- Inner wall of a walking tin robot's leg, which it also hangs from the drive. The whole leg slides 3 mm forward and back.
- Datum: middle of the leg's bottom edge; y fore and aft, z up.
- Leg shell: a 0.25 mm tin channel, 24.6 mm deep and 37.7 high, open toward this plate. Each edge has 3 mm wide tabs at z 5.8 and 31.
- Foot: 0.25 mm top sheet at z 0, with slots of 0.5 × 2.8 mm at y ±4.
- Slider: a 0.5 mm steel channel, 22 mm wide, whose web lies on the shell side of this plate. Its flanges run on 18 mm down inside the leg, where they bear on the shell's bevels. Its slots, 0.5 wide and 2.8 high, are at y ±7.78, z 42.5 and 47.5.
- Above the leg, plate and slider pass together through a floor opening 29 mm long.
- Load: 0.3 N of drag at the foot in each step, plus handling.
- 40,000 a year.

One stamped sheet of 0.25 mm tinplate closes the leg and hangs it, which saves a bracket. Everything on it is a bend or a tab.

Up to 37.7 mm it is a wall. Lips 1.9 mm deep lap the outside of the shell with 0.05 mm of play and cover its edges. They are interrupted by gaps of 3.4 mm, where the shell's 3 mm tabs come through and fold over.

Above that it narrows to a tongue 15 mm wide. With 3 mm of travel each way it sweeps 21 mm of the 29 mm opening; the slider, 22 mm wide, sweeps 28 and leaves 0.5 mm at each end. Four tabs on the tongue's edges go through the slider and fold behind its web. The drag, 0.3 N on the ground some 52 mm below them, tips the leg with 16 N mm. The slider's flanges inside the leg stop that at the shell's bevels, before the tabs have used up their 0.15 mm of play up or down in the slots. Without the flanges, the front and rear tabs, 15.6 mm apart, would take it with about 1 N up and down; the 5 mm in height between the two on each side adds little.

Two more tabs at the bottom, at y ±4, pass through the top of the foot and fold inside it.

The part in FreeCAD (millimetres):

```python
"""Leg plate. The origin is in the middle of the leg's width, at its bottom; this plate's outer face is at x = -3.6, and x points toward the shell."""

from math import radians, sin, tan

import FreeCAD as App
import Part
from FreeCAD import Vector

TIN = 0.25
FOLD = 0.15  # inside radius of lips and tabs
LAP = 0.05  # play between a lip and the wall that it laps
SNUG = 0.01  # play under a folded tab
TAB_W, TAB_L = 2.5, 1.5
STEEL = 0.5
LEG_W, LEG_D, LEG_H = 7.2, 24.6, 37.7
LEG_LIP, LEG_LIP_TAPER = 1.9, 3
LEG_TAB_W, LEG_TAB_Z = 3, (5.8, 31)
ANKLE_TAB_Y = 4
HIP_W, HIP_TAB_Z = 15, (42.5, 47.5)  # the leg plate's tongue

pieces = []  # the flats and bends of one half


def outline(corners):
    """A face in XY, of a polygon whose corners are (x, y) or (x, y, radius)."""
    edges = []
    ends = []
    arcs = []
    for i, corner in enumerate(corners):
        p = Vector(corner[0], corner[1], 0)
        if len(corner) == 3:
            r = corner[2]
            before, after = corners[i - 1], corners[(i + 1) % len(corners)]
            u = (Vector(before[0], before[1], 0) - p).normalize()
            v = (Vector(after[0], after[1], 0) - p).normalize()
            angle = u.getAngle(v) / 2
            start, end = p + u * (r / tan(angle)), p + v * (r / tan(angle))
            middle = p + (u + v).normalize() * (r / sin(angle) - r)
            ends.append((start, end))
            arcs.append(Part.Arc(start, middle, end).toShape())
        else:
            ends.append((p, p))
            arcs.append(None)
    for i, arc in enumerate(arcs):
        edges.append(Part.LineSegment(ends[i - 1][1], ends[i][0]).toShape())
        if arc:
            edges.append(arc)
    return Part.Face(Part.Wire(edges))


def both_sides(half):
    """The corners of one half, followed by their mirror images across the y axis."""
    return half + [(-c[0], *c[1:]) for c in reversed(half) if c[0]]


def on(plane, x=0.0, y=0.0, turn=0.0):
    """The same plane with another origin, turned about its normal."""
    return plane * App.Placement(Vector(x, y, 0), App.Rotation(Vector(0, 0, 1), turn))


def setback(angle, t=TIN, r=FOLD):
    """From the outer corner of a bend to where its radius starts."""
    return (r + t) * tan(radians(abs(angle)) / 2)


def flat(plane, corners, t=TIN):
    solid = outline(corners).extrude(Vector(0, 0, t))
    pieces.append(solid.transformed(plane.toMatrix()))


def pierce(shape, plane, width, height, depth=1.0):
    box = Part.makeBox(width, height, 2 * depth, Vector(-width / 2, -height / 2, -depth))
    return shape.cut(box.transformed(plane.toMatrix()))


def strip(edge, width, length, t=TIN, r=0.0):
    """A flat that starts at an edge and runs along its y, with rounded corners at the tip."""
    flat(edge, both_sides([(width / 2, 0), (width / 2, length, r) if r else (width / 2, length)]), t)
    return on(edge, y=length)


def bend(edge, width, angle, t=TIN, r=FOLD):
    """Bends the sheet at an edge, toward its normal if the angle is positive, and gives the edge at which the next flat starts."""
    centre = Vector(0, 0, t + r if angle > 0 else -r)
    corners = [(width / 2, 0), (width / 2, t), (-width / 2, t), (-width / 2, 0), (width / 2, 0)]
    section = Part.Face(Part.makePolygon([Vector(x, 0, z) for x, z in corners]))
    solid = section.revolve(centre, Vector(1 if angle > 0 else -1, 0, 0), abs(angle))
    pieces.append(solid.transformed(edge.toMatrix()))
    return edge * App.Placement(Vector(0, 0, 0), App.Rotation(Vector(1, 0, 0), angle), centre)


def tab(edge, through, angle, folded, width=TAB_W, length=TAB_L, t=TIN, r=FOLD):
    """A tab that is folded over a face `through` beyond the edge; until it is fitted it is straight."""
    stub, tip = max(through + SNUG - r, 0), min(width, length) * 0.4
    if not folded:
        return strip(edge, width, stub + radians(abs(angle)) * (r + t / 2) + length, t, tip)
    if stub:
        edge = strip(edge, width, stub, t)
    return strip(bend(edge, width, angle, t, r), width, length, t, tip)


LAPPED = LAP - FOLD  # from the face of a wall to where the bend of a lip starts
folded = True

# x of the plate runs along Y, its y along Z, and its normal along X
plate = App.Placement(Vector(-LEG_W / 2, 0, 0), App.Rotation(Vector(1, 1, 1), 120))
half = LEG_D / 2 + LAPPED
top, gap, run = HIP_TAB_Z[-1] + TAB_W / 2 + 0.5, LEG_TAB_W / 2 + 0.2, LEG_LIP - setback(90)
low, high = LEG_TAB_Z

flat(plate, [(0, 0), (half, 0), (half, LEG_H), (HIP_W / 2, LEG_H, 0.4), (HIP_W / 2, top, 0.4), (0, top)])
for start, end, taper in ((0, low - gap, 0), (low + gap, high - gap, 0), (high + gap, LEG_H, LEG_LIP_TAPER)):
    width = end - start
    edge = bend(on(plate, half, start + width / 2, -90), width, 90)
    shoulder = [(taper - width / 2, run, 1), (-width / 2, 0.2)] if taper else [(-width / 2, run, 0.5)]
    flat(edge, [(-width / 2, 0), (width / 2, 0), (width / 2, run, 0.5), *shoulder])
for z in LEG_TAB_Z:
    pieces[0] = pierce(pieces[0], on(plate, half, z), 2 * (TIN + LAP), 2 * gap)
for z in HIP_TAB_Z:
    tab(bend(on(plate, HIP_W / 2, z, -90), TAB_W, 90), STEEL - FOLD, 90, folded)
tab(on(plate, ANKLE_TAB_Y, 0, 180), TIN, 90, folded)

part = pieces[0].multiFuse(pieces[1:]).removeSplitter()
part = part.fuse(part.mirror(Vector(0, 0, 0), Vector(0, 1, 0))).removeSplitter()

result = part
Part.show(result)
```
